Mirror scanners must be turned to their zero during set-up, then stay there. Each of the two in a laser printer gets one clamp; 300 a year.

Datum: the scanner's axis at its shoulder; z points away from the block.

- Scanner: barrel of diameter 15 below the shoulder, head of diameter 22 above it.
- The block's face is at z -8, with M3 threads at x -13, y ±6. A step in the block stands at x -19.
- Peak drive torque: 0.015 N·m.
- The barrel is thin and holds bearings, so it must be gripped evenly, not by a screw's point.
- Loosening must free the scanner to turn but leave the clamp in place.
- The adjusting screw must be reached from the +x side with the scanner fitted.

An even grip calls for a split ring, and a clamp that stays put calls for a foot. This part is both, milled from 6061 and 8 mm thick to fill the space under the shoulder.

The half toward -x is the foot, held by two M3 screws with sunk heads. The other half is the jaw. Its wall is 4 mm thick and rounded, so it bends evenly round the reamed 15 mm bore. A 1.6 mm slit separates the halves on one side only.

One M3 x 20 crosses the slit, with its head toward +x. At 0.3 N·m it pulls about 500 N. With a lever of 21 to 9.5 mm about the jaw's bend, that presses the barrel with 1,100 N, or 9 MPa over 15 x 8 mm. Friction then holds more than 2 N·m, far above the drive's torque. The slit is cut last, so that the bore is reamed in a closed ring.

The part in FreeCAD (millimetres):

```python
"""Scanner clamp. Grips a galvanometer's barrel all round, next to its shoulder. One half is screwed to the block, and the other is the jaw.
With the jaw slack the motor is turned to its zero; the controller's offset takes out the rest."""

import FreeCAD as App
import Part
from FreeCAD import Vector

X = Vector(1, 0, 0)
Z = Vector(0, 0, 1)
PLATE = 7.94
PITCH = {1.6: 0.35, 2: 0.4, 3: 0.5, 4: 0.7, 5: 0.8}
CLEAR = {1.6: 2, 2: 2.4, 3: 3.4, 4: 4.5, 5: 5.5, 5.5: 6}
CAP = "ISO4762"
HEAD_D = {CAP: {1.6: 3, 2: 3.8, 3: 5.5, 4: 7, 5: 8.5}}
GALVO_D = 15
GRIP_T, GRIP_R, GRIP_FOOT, GRIP_EAR, GRIP_SLIT, GRIP_HOLES, GRIP_SEAT = 8, 11.5, 18, 16, 1.6, (13, 12), 3.3  # the scanners' split clamps


def both(size, about=0.0):
    return about - size / 2, about + size / 2


# Like fasteners: diameter, length, way and points. Each point is the middle of the face that bears on the work, and way leads from it out through the head.
GRIP_X_MOUNT = (3, 10, Z, [Vector(-GRIP_HOLES[0], y, -GRIP_SEAT) for y in both(GRIP_HOLES[1])])
GRIP_X_SCREW = (3, 20, X, [Vector(GRIP_R, -GRIP_R, -GRIP_T / 2)])  # 0.3 N m; both heads face +x, where the key comes from


def block(x, y, z):
    return Part.makeBox(x[1] - x[0], y[1] - y[0], z[1] - z[0], Vector(x[0], y[0], z[0]))


def round_corners(shape, corners, radius):
    edges = [e for e in shape.Edges
             if e.BoundBox.ZLength > GRIP_T / 2
             and any(abs(e.CenterOfMass.x - x) < 0.01 and abs(e.CenterOfMass.y - y) < 0.01 for x, y in corners)]
    return shape.makeFillet(radius, edges)


def drill(shape, row, d, start, end):
    """A hole on each axis of a row, between two depths under its heads."""
    way, points = row[2:]
    for p in points:
        shape = shape.cut(Part.makeCylinder(d / 2, end - start, p - way * start, way * -1))
    return shape


def counterbored(shape, row):
    d, length = row[:2]
    shape = drill(shape, row, CLEAR[d], -1, length)
    return drill(shape, row, HEAD_D[CAP][d] + 0.5, -PLATE, 0)


def tapped(shape, row, run_out=2):
    """Blind threads: the tap goes run_out pitches past the screw, the drill as many further."""
    d, length = row[:2]
    pitch = PITCH[d]
    shape = drill(shape, row, d, -1, length + run_out * pitch)
    return drill(shape, row, d - pitch, 0, length + 2 * run_out * pitch)


def unslit_clamp():
    clamp = block((-GRIP_FOOT, GRIP_R), (-GRIP_EAR, GRIP_R), (-GRIP_T, 0))
    clamp = round_corners(clamp, [(GRIP_R, GRIP_R)], GRIP_R)  # the jaw bends here
    clamp = round_corners(clamp, [(-GRIP_FOOT, GRIP_R), (-GRIP_FOOT, -GRIP_EAR), (GRIP_R, -GRIP_EAR)], 1.5)
    clamp = clamp.cut(Part.makeCylinder(GALVO_D / 2, GRIP_T + 2, Vector(0, 0, -GRIP_T - 1)))
    clamp = counterbored(clamp, GRIP_X_MOUNT)
    clamp = tapped(clamp, GRIP_X_SCREW)
    return drill(clamp, GRIP_X_SCREW, CLEAR[3], 0, GRIP_R)


ring = unslit_clamp()
result = ring.cut(block(both(GRIP_SLIT), (-GRIP_EAR, 0), (-GRIP_T, 0))).removeSplitter()
Part.show(result)
```
